- Right half of the column that lifts 40.0 to 40.6 mm balls in a launcher; the left half meets it at x 0. 3,000 a year.
- Datum: middle of the machine at floor level; x right, y rearward, z up.
- Balls arrive from the front at y -31, z 50, go round a rotor (axis y 24, z 95, radius 50, arms 8 to 11 mm either side of the middle), rise at y 64 and leave forward at z 438.
- Rotor shaft and a stirrer shaft at y -22, z 144.4: bronze bushes, 9 mm outside, flange on the outer wall. Gears run outside, from x 25.5 to 30, under a cover.
- Feed motor: axis y 24, z 162.5, face at x 15, 10 mm centring boss, four M3 holes.
- Top: a deck at z 483. The head's yoke turns on a 5 mm pin at y 14, below z 409.
- Foot at z 30. Two M4 bolts with wing nuts, at x 54 for this half and x -54 for the left, both at z 172, hold the column to the tub's rear wall; the column must lift out.
- A clear cover closes the front from z 206 to 372.

A ball way that bends twice can't be cored in a closed tube. Split at x 0, each half is an open channel that an injection mould forms without slides in the way itself. ABS with 2.3 mm walls is stiff enough and takes tapping screws.

The way is 44 mm square, so the largest ball has 3.4 mm of play. Its guide runs round the rotor at 62 mm radius. The wall ahead of the riser has a slot, 12.5 mm deep in this half, that lets the arms through with 1.5 mm to spare and turns the balls upward.

Seven screws close the halves. Their heads sink into this one, and four of the bosses have seats for the other half's spigots, which line up the way. Bush bores are 8.92 mm for a press fit. Four bosses hold the motor, and a ring centres it.

Behind the way runs a cable duct. The ear for this half's bolt has a slot that opens downward, as the left half's has, so slackening both wing nuts frees the column.

The part in CadQuery (millimetres):

```python
"""Right column half."""

import math
import cadquery as cq

DRAFT = 0.6  # on ribs, bosses and bores
PILOT, CLEAR, HEAD_ROOM, BOSS = 2.3, 3.2, 6.2, 6.5  # for ST2.9 tapping screws
RIM_Z = 186
SHELF_Z = 153
WELL_Z = 30
COLUMN_WALL, WAY_HALF = 2.3, 22  # a ball way of 44 x 44
COLUMN_HALF = WAY_HALF + COLUMN_WALL
RISER_Y, BARREL_Z, ELBOW_R = 64, 438, 35
MOUTH_Y = RISER_Y - ELBOW_R
COLUMN_NOSE, COLUMN_BACK, DECK_Z = -31, 108, 483
INLET_Z, BROW_Y, BROW_Z = 104, -48, (123, 140, 182, 197)  # the lip of the ball inlet, and the case of the feed motor above it
GUARD_X = 35.5  # two cheeks keep fingers out of the gap behind the yoke
WINDOW_Z, WINDOW_Y = (206, 372), 62
DUCT_Y = 93
COLUMN_SCREWS = [(DUCT_Y, z) for z in (48, 130, 230, 345, 418)] + [(-25, 123), (MOUTH_Y, 400)]
COLUMN_PILOTS, COLUMN_SEAT, PILOT_LENGTH = COLUMN_SCREWS[:1] + COLUMN_SCREWS[-3:], 3.5, 1.3  # these bosses spigot into each other
COVER_SCREWS = [(DUCT_Y, z) for z in (258, 318)]
COVER_SEAT = 24.7
STAY_X, STAY_Z, STAY_Y, STAY_THICK = 54, 172, 130.8, 3.6
DECK_SCREWS = [(x, y) for x in (-18, 18) for y in (80, 102)]
FEED_LEAD_Z = 187.5
ROTOR_PITCH, ROTOR_Z, RAMP = 40, 95, 22
ROTOR_Y = RISER_Y - ROTOR_PITCH
ARM_R = 50
ARM_X, ARM_THICK, HUB_END = 8, 3, 18.8  # the arms stand so far apart that the largest 40+ ball, 40.6, lies free in its pocket
MODULE = 1.5
PINION_TEETH = 22
WHEEL_TEETH = 68
CENTRES = MODULE * (PINION_TEETH + WHEEL_TEETH) / 2
MOTOR_ANGLE, STIRRER_ANGLE = 90, 133  # where the two pinions stand round the rotor's gear, from +y
GEAR_IN = 25.5
GEAR_ROOF = 30.4
SHAFT_D = 6
WORM_X = 15
WORM_HOLES = [(x, y) for x in (-24, 9) for y in (-9, 9)]
SWEEP_Y = 14
YOKE_Z = 28
YOKE_PIN = 5
PIN_PLAY = 0.3
LEAD_HOLE = (10, 92)
SIDE, FRONT, PLAN = "YZ", "XZ", "XY"


def tan(degrees):
    return math.tan(math.radians(degrees))


def polar(radius, degrees, about=(0, 0)):
    return about[0] + radius * math.cos(math.radians(degrees)), about[1] + radius * math.sin(math.radians(degrees))


def level(plane, at):
    return cq.Workplane(plane).workplane(offset=-at if plane == FRONT else at)


def rect(u0, u1, v0, v1, radius=0):
    return [(u0, v0, radius), (u1, v0, radius), (u1, v1, radius), (u0, v1, radius)]


def sketch(plane, at, corners, grow=0):
    """A closed outline through corners (u, v) or (u, v, radius), moved outward by grow."""
    spots = [cq.Vector(p[0], p[1]) for p in corners]
    sense = math.copysign(1, sum(a.cross(b).z for a, b in zip(spots, spots[1:] + spots[:1])))
    turns = []
    for before, spot, after, corner in zip(spots[-1:] + spots, spots, spots[1:] + spots[:1], corners):
        come, go = (spot - before).normalized(), (after - spot).normalized()
        spot = spot + cq.Vector(come.y + go.y, -come.x - go.x) * (sense * grow / (1 + come.dot(go)))
        if len(corner) > 2 and corner[2]:
            radius = max(corner[2] + grow * sense * math.copysign(1, come.cross(go).z), 0.3)
            half = math.acos(come.dot(go)) / 2
            turns.append((spot - come * (radius * math.tan(half)), spot + (go - come).normalized() * (radius * (1 / math.cos(half) - 1)),
                spot + go * (radius * math.tan(half))))
        else:
            turns.append((spot,))
    outline = level(plane, at).moveTo(turns[0][0].x, turns[0][0].y)
    for i, turn in enumerate(turns):
        if i:
            outline = outline.lineTo(turn[0].x, turn[0].y)
        if len(turn) > 1:
            outline = outline.threePointArc(turn[1], turn[2])
    return outline.close()


def pad(plane, corners, start, end, draft=0, grow=0):
    """Extrudes an outline from one level to another; it narrows on the way by draft, or widens if that is negative."""
    if draft:
        ends = [sketch(plane, start, corners, grow), sketch(plane, end, corners, grow - abs(end - start) * tan(draft))]
        return cq.Workplane(obj=cq.Solid.makeLoft([outline.val() for outline in ends], True))
    return sketch(plane, start, corners, grow).extrude(start - end if plane == FRONT else end - start)


def pins(plane, places, d, start, end, draft=0):
    """Round bosses, or tools for holes, of diameter d at start."""
    length = abs(end - start)
    solids = []
    for place in places:
        foot = level(plane, start).plane.toWorldCoords(place)
        way = (level(plane, end).plane.toWorldCoords(place) - foot).normalized()
        if draft:
            solids.append(cq.Solid.makeCone(d / 2, d / 2 - length * tan(draft), length, foot, way))
        else:
            solids.append(cq.Solid.makeCylinder(d / 2, length, foot, way))
    return cq.Workplane(plane).newObject(solids)


def lead_in(plane, places, d, face, inward):
    """Chamfers the mouths of bores by 0.5."""
    return pins(plane, places, d + 1, face, face + 1.3 * inward, 45)


def pilots(half, places, d, male):
    """Spigots that cross the seam at x = 0, or the seats that take them."""
    if male:
        return half.union(pins(SIDE, places, d, 0, -PILOT_LENGTH, 4))
    return half.cut(pins(SIDE, places, d + 0.06, 0, PILOT_LENGTH + 0.1, 2))


def ramp_z(y):
    """Height of the ramp down which the balls roll to the rotor."""
    return ROTOR_Z - (ROTOR_PITCH + WAY_HALF) / math.cos(math.radians(RAMP)) + (ROTOR_Y - y) * tan(RAMP)


WAY_BACK, WAY_FRONT = RISER_Y + WAY_HALF, RISER_Y - WAY_HALF
WAY_ROOF, WAY_FLOOR = BARREL_Z + WAY_HALF, BARREL_Z - WAY_HALF
CHIN_Z = BARREL_Z - YOKE_Z - 0.6  # the yoke's collar stands on the column's chin
TOWER_Y = 74
BALL_GUIDE = [(-50, ramp_z(-50)), (WAY_BACK, ramp_z(WAY_BACK), ROTOR_PITCH + WAY_HALF), (WAY_BACK, WAY_ROOF, ELBOW_R + WAY_HALF), (20, WAY_ROOF)]
WALL_Y = WAY_FRONT - COLUMN_WALL
SPINE = [(COLUMN_BACK, STAY_Z - 21), (STAY_Y, STAY_Z - 13), (STAY_Y, STAY_Z + 13), (COLUMN_BACK, STAY_Z + 28), (COLUMN_BACK, DECK_Z), (TOWER_Y, DECK_Z)]
ELBOW = [(TOWER_Y, BARREL_Z + 3.6), (MOUTH_Y + 27.3, WAY_ROOF + COLUMN_WALL, ELBOW_R + WAY_HALF + 1), (MOUTH_Y - 1, WAY_ROOF + COLUMN_WALL)]
CHIN = [(MOUTH_Y - 1, CHIN_Z + 1), (SWEEP_Y - 8, CHIN_Z + 1), (SWEEP_Y - 8, CHIN_Z - 12, 5), (WALL_Y, WINDOW_Z[1] + 8)]
CHIN_POCKET = [(SWEEP_Y - 5.5, CHIN_Z - 2.5), (SWEEP_Y - 5.5, CHIN_Z - 10.5), (WALL_Y - 0.5, WINDOW_Z[1] + 12), (WALL_Y - 0.5, WAY_FLOOR - 2.8, 7),
    (MOUTH_Y + 2.5, WAY_FLOOR - 2.6), (MOUTH_Y + 2.5, CHIN_Z - 2.5)]
WINDOW = [(WALL_Y, WINDOW_Z[1]), (WINDOW_Y, WINDOW_Z[1]), (WINDOW_Y, WINDOW_Z[0]), (WALL_Y, WINDOW_Z[0])]
ROTOR_CASE = [(WALL_Y, BROW_Z[3]), (BROW_Y, BROW_Z[2], 7), (BROW_Y, BROW_Z[1], 10), (COLUMN_NOSE, BROW_Z[0], 4)]
COLUMN_OUTLINE = [(COLUMN_BACK, WELL_Z), *SPINE, *ELBOW, *CHIN, *WINDOW, *ROTOR_CASE, (COLUMN_NOSE, WELL_Z)]
BALL_WAY = [*BALL_GUIDE, (20, WAY_FLOOR), (WAY_FRONT, WAY_FLOOR, ELBOW_R - WAY_HALF), (WAY_FRONT, INLET_Z), (-50, INLET_Z)]
MOTOR_ROOM = [(WAY_FRONT, ROTOR_Z), (WAY_FRONT, BROW_Z[3] + 0.4), *ROTOR_CASE[1:], (COLUMN_NOSE, ROTOR_Z)]
GUARD = rect(SWEEP_Y - 2, MOUTH_Y + COLUMN_WALL - 0.1, CHIN_Z - 2.1, WAY_ROOF + 1.9)
GUARD_ROOM = rect(0, MOUTH_Y, CHIN_Z, DECK_Z)
STAY_SLOT = [(STAY_X - 2.3, STAY_Z + 2.3, 2.2), (STAY_X + 2.3, STAY_Z + 2.3, 2.2), (STAY_X + 3, STAY_Z - 12), (STAY_X - 3, STAY_Z - 12)]
LEAD_NOTCH = rect(LEAD_HOLE[1] - 6, LEAD_HOLE[1] + 4, DECK_Z - 4, DECK_Z + 1)
YOKE_SEAT = CHIN_Z - 10
ROTOR_AT = (ROTOR_Y, ROTOR_Z)
FEED_MOTOR_AT, STIRRER_AT = polar(CENTRES, MOTOR_ANGLE, ROTOR_AT), polar(CENTRES, STIRRER_ANGLE, ROTOR_AT)
FEED_MOTOR_SCREWS = [(FEED_MOTOR_AT[0] + y, FEED_MOTOR_AT[1] + z) for y, z in WORM_HOLES]
GEAR_SCREWS = [polar(60, 69, ROTOR_AT), polar(59, -45, ROTOR_AT)]
FEED_LEAD_WINDOWS = (31, 97)


def column_half(right):
    """Lies on the right; it has what both halves share."""
    w = COLUMN_WALL
    half = (
        pad(SIDE, COLUMN_OUTLINE, 0, COLUMN_HALF, DRAFT)
        .union(pad(SIDE, GUARD, COLUMN_HALF - 1, GUARD_X + w, DRAFT))
        .cut(pad(SIDE, GUARD_ROOM, 0, GUARD_X, DRAFT))
        .cut(pad(SIDE, BALL_WAY, WAY_HALF, -1, -DRAFT))
        .cut(pad(SIDE, MOTOR_ROOM, WAY_HALF, -1, -DRAFT, -w - 0.2))
    )
    # cable duct behind the ball way, open at the foot
    duct = pad(SIDE, [(COLUMN_NOSE, 0), (COLUMN_BACK, 0), *SPINE, (TOWER_Y, WAY_FLOOR), (COLUMN_NOSE, WAY_FLOOR)], WAY_HALF, -1, -DRAFT, -w - 0.2)
    duct = duct.cut(pad(SIDE, [*BALL_GUIDE, (-50, WAY_ROOF)], WAY_HALF + 1, -2, DRAFT, w))
    half = half.cut(duct)
    # the arms pass between two strippers, which turn each ball into the riser
    slot = ARM_X + ARM_THICK + 1.5
    half = (
        half.cut(pad(FRONT, [(-1, ROTOR_Z), (slot, ROTOR_Z), (slot, ROTOR_Z + ARM_R - 1), (-1, ROTOR_Z + ARM_R + 22)], WALL_Y - 1, WAY_FRONT + 1))
        .union(pins(SIDE, [ROTOR_AT, STIRRER_AT], 14, HUB_END + 0.3, WAY_HALF + 1, -2))
        .cut(pins(SIDE, [ROTOR_AT, STIRRER_AT], 8.92, 15, 26))
        .cut(lead_in(SIDE, [ROTOR_AT, STIRRER_AT], 8.9, COLUMN_HALF, -1))
    )
    # cored out round the bearing for the yoke
    core = (
        pad(SIDE, CHIN_POCKET, 3.5, COLUMN_HALF + 1, -DRAFT)
        .cut(pins(PLAN, [(0, SWEEP_Y)], YOKE_PIN + 5.5, CHIN_Z, YOKE_SEAT - 5))
        .cut(pins(SIDE, COLUMN_SCREWS[-1:], 10.6, 3, 26, DRAFT))
    )
    half = (
        half.cut(core)
        .cut(pins(PLAN, [(0, SWEEP_Y)], YOKE_PIN + PIN_PLAY, CHIN_Z + 1, YOKE_SEAT))
        .union(pins(SIDE, COLUMN_SCREWS[:-1], 10, 0, WAY_HALF + 1, -DRAFT))
    )
    half = (
        pilots(half, COLUMN_PILOTS, 6.2, not right)
        .cut(pins(SIDE, COLUMN_SCREWS, HEAD_ROOM - 0.2, COLUMN_SEAT if right else 9, 26, -DRAFT))
        .cut(pins(SIDE, COLUMN_SCREWS, CLEAR if right else PILOT, -2, 10))
        .union(pins(SIDE, COVER_SCREWS, BOSS, 15, COVER_SEAT, -DRAFT))
        .cut(pins(SIDE, COVER_SCREWS, PILOT, 14, 26))
    )
    for x, y in DECK_SCREWS[2:]:
        half = half.union(pad(SIDE, rect(y - 4.8, y + 4.8, DECK_Z - 11, DECK_Z - 1), WAY_HALF + 1, x - 3.4, DRAFT))
        half = half.cut(pins(PLAN, [(x, y)], PILOT, DECK_Z + 1, DECK_Z - 12))
    half = half.cut(pad(SIDE, LEAD_NOTCH, LEAD_HOLE[0] + 4, -1, -DRAFT))
    # ear for the wing nut on the rear wall; its slot opens downward, so that the column lifts off
    ear = (
        pad(SIDE, rect(STAY_Y - 17, STAY_Y - 2, STAY_Z + 8, STAY_Z + 10.5), COLUMN_HALF - 1, STAY_X - 6, DRAFT)
        .intersect(pad(PLAN, [(0, STAY_Y), (0, STAY_Y - 16), (COLUMN_HALF, STAY_Y - 16), (STAY_X - 7, STAY_Y - 3), (STAY_X - 7, STAY_Y)], STAY_Z, RIM_Z))
        .union(pad(SIDE, rect(STAY_Y - STAY_THICK, STAY_Y + 1, STAY_Z - 11, STAY_Z + 11), COLUMN_HALF - 1, STAY_X + 10, DRAFT))
        .cut(pad(SIDE, rect(STAY_Y - 0.03, STAY_Y + 2, SHELF_Z, RIM_Z), 0, STAY_X + 11))
        .cut(pad(FRONT, STAY_SLOT, STAY_Y - STAY_THICK, STAY_Y + 1, -DRAFT))
    )
    return half.union(ear)


half = (
    column_half(True)
    .union(pins(SIDE, FEED_MOTOR_SCREWS, 9.4, WORM_X, WAY_HALF + 1, -DRAFT))
    .cut(pins(SIDE, FEED_MOTOR_SCREWS, HEAD_ROOM - 0.2, WORM_X + COLUMN_WALL, 26, -DRAFT))
    .cut(pins(SIDE, FEED_MOTOR_SCREWS, CLEAR + 0.1, WORM_X - 1, WAY_HALF))
    .union(pins(SIDE, [FEED_MOTOR_AT], 13, WORM_X + 0.2, WAY_HALF + 1, -DRAFT))  # centres the motor by its boss
    .union(pins(SIDE, [FEED_MOTOR_AT], 12, COLUMN_HALF - 1, GEAR_IN - 0.2))
    .cut(pins(SIDE, [FEED_MOTOR_AT], 10.15, WORM_X, WAY_HALF + 0.5, DRAFT))
    .cut(pins(SIDE, [FEED_MOTOR_AT], SHAFT_D + 1, WAY_HALF, GEAR_IN))
    .union(pins(SIDE, GEAR_SCREWS, BOSS, GEAR_ROOF, COLUMN_HALF - 1, -DRAFT))
    .cut(pins(SIDE, GEAR_SCREWS, PILOT, GEAR_ROOF + 1, WAY_HALF - 0.5))
)
for y in FEED_LEAD_WINDOWS:
    half = half.cut(pad(SIDE, rect(y - 5, y + 5, FEED_LEAD_Z - 4, FEED_LEAD_Z + 4, 1.5), WAY_HALF - 0.5, 26))

result = half
```
